- What it does: closes the front of a narrow steel track frame and holds the mouth of a square guide tube there.
- Datum: the guide tube's axis, which runs lengthwise.
- Guide tube: 35 × 35 outside, corner radius 3, level with the front of the frame.
- Frame sides: two upright plates with inner faces 52 apart. Their front edges run from 35 below the axis to 28 above it.
- A sloping cover plate joins them; its underside is 26.7 above the axis at its front edge.
- Load: up to 3.6 kN upward at the tube's mouth, when the machine drops on its front wheels.
- Packed with mud in use; coated after welding.
- Two per machine, 800 a year.

The load has to pass from the guide tube into both frame sides over a short distance. A flat ring round the tube does this in shear, with no bends. It is laser-cut from 4 mm S235, which welds to tube and sides.

The plate is 52 wide, so it meets both sides. It reaches from 35 below the axis, level with the end of the side plates, to 24 above, where it stays 2.7 mm under the cover.

The square hole is 35.3 with 3 mm corners. That leaves 0.15 mm a side, close enough to hold the tube true for welding. Beside the tube 8 mm of plate remain on each side. At 3.6 kN they carry 1,800 / (4 × 35) = 13 MPa in shear.

The part in FreeCAD (millimetres):

```python
"""Bulkhead. The guide tube's axis is z, which points forward; y is up."""

import FreeCAD as App
import Part
from FreeCAD import Vector

BELT_T = 16
LUG_H = 10
WHEEL_D = 140
AXLE_Z = LUG_H + BELT_T + WHEEL_D / 2
TUBE_R = 3
TRUSS_IN = 26
SLIDE_Z = 131
SLEEVE_W = 35
BULKHEAD_T = 4
BULKHEAD_H = 58

plate = Part.makeBox(2 * TRUSS_IN, BULKHEAD_H + 1, BULKHEAD_T,
                     Vector(-TRUSS_IN, AXLE_Z - SLIDE_Z, 0))

opening_w = SLEEVE_W + 0.3
opening = Part.makeBox(opening_w, opening_w, BULKHEAD_T + 2,
                       Vector(-opening_w / 2, -opening_w / 2, -1))
corners = [e for e in opening.Edges if e.BoundBox.ZLength > BULKHEAD_T]
opening = opening.makeFillet(TUBE_R, corners)

bulkhead = plate.cut(opening)

result = bulkhead
Part.show(result)
```
